Close the belt drives on both sides of a welding robot's wrist. The covers sit close to the arc, take spatter and get knocked against fixtures. The wrist must stay slim.

Heights are from the cover's seat, which rests on a flat gasket, and distances run back from the wrist axis. A pulley 33 mm across turns on that axis and rises 16.7 mm. A second stands 120 mm back on one side of the wrist and 92.5 mm on the other; its end screw also rises 16.7 mm. A 26 mm idler runs 52 mm back and up to 14 mm off the centre line. The milled face under the cover is about 90 mm high at the wrist axis.

M3 threads lie 13, 89 and 148 mm back, at 41, 39.7 and 31 mm to either side of the centre line. Covers come off for belt service. Each robot has two, so 2,000 a year.

Spatter rules out plastic this near the arc, so the cover is die cast in aluminium A380 and painted. 2,000 a year carry one tool, but two tools would be hard to justify. The outline is therefore symmetrical about its long axis and long enough for both pulley spacings, and the same cover fits either side.

It is 20 mm high with a 2.5 mm wall. The ceiling is then at 17.5 mm, which clears pulleys and screws by 0.8 mm. The outline is 90 mm wide at the wrist axis and tapers toward the rear. The flanks lean in gently for the first 9 mm and steeply above. This gives the die its draft and leaves no square edge to catch on a fixture.

The six screws stand in round scallops cut into the flanks. Their heads lie on 3 mm of metal and inside the outline, so short M3 screws will do and a key reaches them from outside. The wall follows each scallop inside, so its thickness stays even.

The part in build123d (millimetres):

```python
"""Wrist cover."""

import math
from build123d import *

X = Vector(1, 0, 0)
Y = Vector(0, 1, 0)
Z = Vector(0, 0, 1)
CLEAR = {3: 3.4, 4: 4.5, 5: 5.5, 6: 6.6, 8: 9, 10: 11}
DRAFT = 1.5


def polar(radius, angle):
    return radius * math.cos(math.radians(angle)), radius * math.sin(math.radians(angle))


def facing(at, out, x=None):
    return Plane(at, x_dir=x or (Y if abs(out.X) > 0.5 else X), z_dir=out)


COVER_WALL = 2.5
WRIST_COVER = [(0, [(0, 0, 45), (75, 0, 45), (132, 0, 39), (75, 0, 45)]), (9, [(0, 0, 43.5), (75, 0, 43.5), (132, 0, 37), (75, 0, 43.5)]),
               (20, [(0, 0, 31), (75, 0, 31), (130, 0, 26), (75, 0, 31)])]
WRIST_COVER_SCREWS = [(x, way * y, way * angle) for x, y, angle in ((13, 41, 90), (89, 39.7, 84), (148, 31, 63)) for way in (1, -1)]
COVER_SCALLOP = (6, 3.5, 3)
COVER_SEAT = 3


def boss(at, along, d, start, end, mode=Mode.ADD, taper=2 * DRAFT):
    """A drafted round boss, d across at its end."""
    root = d / 2 + (end - start) * math.tan(math.radians(taper))
    add(Solid.make_cone(root, d / 2, end - start, facing(Vector(at) + along * start, along)), mode=mode)


def hull(corners, inset=0):
    """The face inside a band drawn round circles (x, y, radius), listed anticlockwise; a negative radius is a hollow."""
    circles = [(Vector(x, y), r - inset) for x, y, r in corners]
    pairs = list(zip(circles, circles[1:] + circles[:1]))
    ways = [math.degrees(math.atan2((b - a).Y, (b - a).X) - math.acos((p - q) / (b - a).length)) for (a, p), (b, q) in pairs]
    edges = []
    for k, ((a, p), (b, q)) in enumerate(pairs):
        sweep = (ways[k] - ways[k - 1]) % 360 - 360 * (p < 0)
        edges.append(Edge.make_three_point_arc(*(a + Vector(polar(p, ways[k] - sweep * part)) for part in (1, 0.5, 0))))
        edges.append(Edge.make_line(a + Vector(polar(p, ways[k])), b + Vector(polar(q, ways[k]))))
    return Face(Wire(edges))


def dome_body(levels, screws, scallop, wall=0, blend=0):
    """A cover's outside, or with a wall the room under it. Each screw stands in a scallop, whose inside corners take the blend."""
    (radius, room, _), top = scallop, levels[-1][0]
    flank = [(max(y + r for _, y, r in corners), high) for high, corners in levels]
    leans = [*(math.degrees(math.atan2(a[0] - b[0], b[1] - a[1])) for a, b in zip(flank, flank[1:])), 90]
    insets = [polar(wall / math.cos(math.radians(b - a) / 2), (a + b) / 2) for a, b in zip([-leans[0], *leans], leans)]
    with BuildPart() as dome:
        loft([Plane.XY.offset(high - down) * hull(corners, inward) for (high, corners), (inward, down) in zip(levels, insets)], ruled=True)
        creases = [e for e in dome.edges() if e.bounding_box().size.Z < 0.01 and e.center().Z > 1]
        fillet(creases, 5 - wall)
        for x, y, angle in screws:
            centre = Vector(x, y) + Vector(polar(radius - room, angle))
            with BuildPart(mode=Mode.SUBTRACT) as scoop:
                boss(centre, -Z, 2 * (radius + wall), -top - 1, 1 if wall else -COVER_SEAT, taper=2)
                if blend and not wall:
                    fillet(scoop.edges().sort_by(Axis.Z)[0], blend)
            if blend and wall:
                back = centre - Vector(polar(radius + wall, angle)) + Z * COVER_SEAT
                hollow = dome.faces().filter_by(GeomType.CONE).sort_by_distance(back)[0]
                fillet(hollow.edges().sort_by(Axis.Z)[1:], blend)
    return dome.part


def pierced(levels, screws, scallop, blend=0):
    with BuildPart() as dome:
        add(dome_body(levels, screws, scallop, blend=blend))
        for x, y, _ in screws:
            boss((x, y), -Z, CLEAR[scallop[2]], -COVER_SEAT, 0, Mode.SUBTRACT)
    return dome.part


levels = WRIST_COVER
screws = WRIST_COVER_SCREWS
scallop = COVER_SCALLOP
blend = 0

with BuildPart() as shell:
    add(pierced(levels, screws, scallop, blend))
    add(dome_body(levels, screws, scallop, COVER_WALL, blend), mode=Mode.SUBTRACT)

result = shell.part
```
